This part forms the walls of a bench heater's sample well and hangs the hot plate under the plastic deck. Datum: the well's middle, on the plate's top face, with x to the right, y to the rear and z up.

- Contents: two aluminium heat blocks, together 152 x 95 mm.
- Plate: M3 threads at (±52, ±60). It runs at 150 °C, or 190 °C in a fault.
- Plate gasket: 2 mm silicone, opening 153.6 x 96.6 mm, with 10.2 mm eyes round those threads. It needs 10 to 25% squeeze.
- Deck: M3 inserts facing down at (±95, ±30), z = 37.
- Deck gasket: grips a neck of 158 x 101 mm, corners R3.3, from z = 43 to 50.
- Insulation below z = 34: opening 162 x 105 mm, plus 13 mm slots to (±52, ±66.5).

Load: 31 N down. Spills past the deck gasket must drip at (-95, 14). We need 2,400 a year.

The collar has to carry a hot plate while keeping its heat and any spill from the case. I mould it in PPS with 40% glass, which holds its shape at the 190 °C of a fault.

The bay is 153 x 96 mm at the floor, 1 mm over the blocks, which grow 152 x 0.000023 x 130 = 0.45 mm. It widens upwards by 0.5° a side, as draft.

Four 10 mm columns stand on the plate and hold the 2.6 mm wall 1.6 mm above it. So the gasket is squeezed 20%, however hard the screws are tightened. The columns are cored, and ribs tie them to the wall.

Four ears, 13 x 2.5 mm, reach the deck's inserts. Each carries 31 / 4 = 8 N, 16 mm out from the neck: 8 x 16 / 13.5 = 9.5 MPa.

Round the neck the flange carries a gutter with a 3 mm high wall. Its spout ends over the drip point.

The part in FreeCAD (millimetres):

```python
"""Collar."""

import math
import FreeCAD as App
import Part
from FreeCAD import Vector

DRAFT = 1
CORE_DRAFT = 0.5
CLEAR_M3 = 3.4
WELL, WELL_R, WELL_DEPTH = (153, 96), 0.8, 50
COLLAR_WALL, FLANGE_TOP, FLANGE_T = 2.6, 37, 2.5
NECK, NECK_R = (WELL[0] + 5, WELL[1] + 5), WELL_R + 2.5
GASKET_T = 2
SQUEEZE = 0.4
GUTTER_W, GUTTER_WALL, GUTTER_H, SPOUT_AT, SPOUT_W = 5.5, 1.5, 3, (-95, 14), 8
COLUMNS, COLUMN_FLOOR = [(x, y) for x in (-52, 52) for y in (-60, 60)], 3
EARS = [(x, y) for x in (-95, 95) for y in (-30, 30)]
UP = Vector(0, 0, 1)


def lean(height, taper):
    """How far a drafted side moves in over the height."""
    return abs(height) * math.tan(math.radians(taper))


def rounded_rectangle(width, depth, radius, z):
    """A centred wire at height z."""
    x, y = width / 2 - radius, depth / 2 - radius
    arcs = [
        Part.makeCircle(radius, Vector(cx, cy, z), UP, start, start + 90)
        for cx, cy, start in ((x, y, 0), (-x, y, 90), (-x, -y, 180), (x, -y, 270))
    ]
    edges = []
    for arc, following in zip(arcs, arcs[1:] + arcs[:1]):
        a = arc.valueAt(arc.LastParameter)
        b = following.valueAt(following.FirstParameter)
        edges += [arc, Part.makeLine(a, b)]
    return Part.Wire(edges)


def drafted_plate(width, depth, radius, z, height, taper=0):
    """A rounded plate from z on, whose sides lean in by the taper."""
    d = lean(height, taper)
    return Part.makeLoft([
        rounded_rectangle(width, depth, radius, z),
        rounded_rectangle(width - 2 * d, depth - 2 * d, radius - d, z + height),
    ], True, True)


def drafted_box(x, y, width, depth, z, height, taper=0):
    """A box with its low corner at x, y, z, whose sides lean in by the taper."""
    d = lean(height, taper)
    wedge = Part.makeWedge(x, 0, -y - depth, -y - depth + d, x + d,
                           x + width, height, -y, -y - d, x + width - d)
    return wedge.rotated(Vector(0, 0, 0), Vector(1, 0, 0), 90).translated(Vector(0, 0, z))


def round_neck(out, z, height, taper=0):
    """The plate that lies so far outside the collar's neck."""
    return drafted_plate(NECK[0] + 2 * out, NECK[1] + 2 * out, NECK_R + out, z, height, taper)


def gutter(z, height, inset=0, taper=0):
    """Catches what may pass the deck gasket, and sheds it at the drip point."""
    width = SPOUT_W - 2 * inset
    spout = drafted_box(SPOUT_AT[0] - inset, SPOUT_AT[1] - width / 2, 2 * SPOUT_W, width, z, height, taper)
    return round_neck(GUTTER_W - inset, z, height, taper).fuse(spout)


def flat_side(*corners):
    """A flat side of the gutter's wall: two corners at the bottom, then the two above them."""
    bottom, top = FLANGE_TOP, FLANGE_TOP + GUTTER_H
    points = [Vector(x, y, z) for (x, y), z in zip(corners, (bottom, bottom, top, top))]
    return Part.Face(Part.makePolygon(points + points[:1]))


def cone_side(x, y, r1, r2, start):
    """A quarter of a cone's side, as high as the gutter's wall."""
    centre = Vector(x, y, FLANGE_TOP)
    cone = Part.makeCone(r1, r2, GUTTER_H, centre, UP, 90).rotated(centre, UP, start)
    return [f for f in cone.Faces if isinstance(f.Surface, Part.Cone)][0]


def gutter_block():
    """The gutter's drafted outside, filled."""
    d = lean(GUTTER_H, DRAFT)
    x, y, r = NECK[0] / 2 + GUTTER_W, NECK[1] / 2 + GUTTER_W, NECK_R + GUTTER_W
    tip, low, high = SPOUT_AT[0], SPOUT_AT[1] - SPOUT_W / 2, SPOUT_AT[1] + SPOUT_W / 2

    # counterclockwise from the side at +x
    sides = [
        flat_side((x, r - y), (x, y - r), (x - d, y - r), (x - d, r - y)),
        cone_side(x - r, y - r, r, r - d, 0),
        flat_side((x - r, y), (r - x, y), (r - x, y - d), (x - r, y - d)),
        cone_side(r - x, y - r, r, r - d, 90),
        flat_side((-x, y - r), (-x, high), (d - x, high), (d - x, y - r)),
        cone_side(-x, high, 0, d, 270),
        flat_side((-x, high), (tip, high), (tip + d, high - d), (-x, high - d)),
        flat_side((tip, high), (tip, low), (tip + d, low + d), (tip + d, high - d)),
        flat_side((tip, low), (-x, low), (-x, low + d), (tip + d, low + d)),
        cone_side(-x, low, 0, d, 0),
        flat_side((-x, low), (-x, r - y), (d - x, r - y), (d - x, low)),
        cone_side(r - x, r - y, r, r - d, 180),
        flat_side((r - x, -y), (x - r, -y), (x - r, d - y), (r - x, d - y)),
        cone_side(x - r, r - y, r, r - d, 270),
    ]

    caps = []
    for z in (FLANGE_TOP, FLANGE_TOP + GUTTER_H):
        edges = [e for f in sides for e in f.Edges
                 if not e.Degenerated and all(abs(v.Z - z) < 1e-6 for v in e.Vertexes)]
        caps.append(Part.Face(Part.Wire(edges)))
    return Part.Solid(Part.Shell(sides + caps))


under, end = FLANGE_TOP - FLANGE_T, GASKET_T - SQUEEZE
collar = drafted_plate(WELL[0] + 2 * COLLAR_WALL, WELL[1] + 2 * COLLAR_WALL, WELL_R + COLLAR_WALL,
                       end, under - end, -CORE_DRAFT)

# ribs to the columns
ribs = [
    drafted_box(x - 0.6, math.copysign(WELL[1] / 2 + 5, y) - 4, 1.2, 8,
                GASKET_T + 1, under - GASKET_T - 1, -CORE_DRAFT)
    for x, y in COLUMNS
]

# columns that stand on the plate and set the gasket's squeeze
columns = [
    Part.makeCone(5, 5 + lean(under, CORE_DRAFT), under, Vector(x, y, 0))
    for x, y in COLUMNS
]

# flange and ears
parts = []
for x, y in COLUMNS[1::2]:
    parts.append(Part.makeBox(13, 2 * y, FLANGE_T, Vector(x - 6.5, -y, under)))
for x, y in COLUMNS:
    parts.append(Part.makeCylinder(6.5, FLANGE_T, Vector(x, y, under)))
for x, y in EARS[2:]:
    ear = drafted_plate(2 * x + 9, 13, 4, under, FLANGE_T)
    parts.append(ear.translated(Vector(0, y, 0)))
flange = gutter(under, FLANGE_T).multiFuse(parts).removeSplitter()
for x, y in EARS:
    flange = flange.cut(Part.makeCylinder(CLEAR_M3 / 2 + 0.2, FLANGE_T, Vector(x, y, under)))

wall = gutter_block().cut(gutter(FLANGE_TOP, GUTTER_H, GUTTER_WALL, -DRAFT))
neck = round_neck(0, WELL_DEPTH, FLANGE_TOP - WELL_DEPTH, -CORE_DRAFT)

collar = collar.multiFuse(ribs + columns + [flange, wall, neck]).removeSplitter()
collar = collar.cut(drafted_plate(*WELL, WELL_R, 0, WELL_DEPTH, -CORE_DRAFT))

# chamfer round the well's mouth
out = lean(WELL_DEPTH, CORE_DRAFT) + 0.8
collar = collar.cut(drafted_plate(WELL[0] + 2 * out, WELL[1] + 2 * out, WELL_R + out,
                                  WELL_DEPTH, -1.5, 45 + CORE_DRAFT / 2))

for x, y in COLUMNS:
    collar = collar.cut(Part.makeCone(3.3, 3.3 + lean(FLANGE_TOP, CORE_DRAFT), FLANGE_TOP,
                                      Vector(x, y, COLUMN_FLOOR)))
    collar = collar.cut(Part.makeCylinder(CLEAR_M3 / 2 + 0.2, COLUMN_FLOOR, Vector(x, y, 0)))

result = collar
Part.show(result)
```
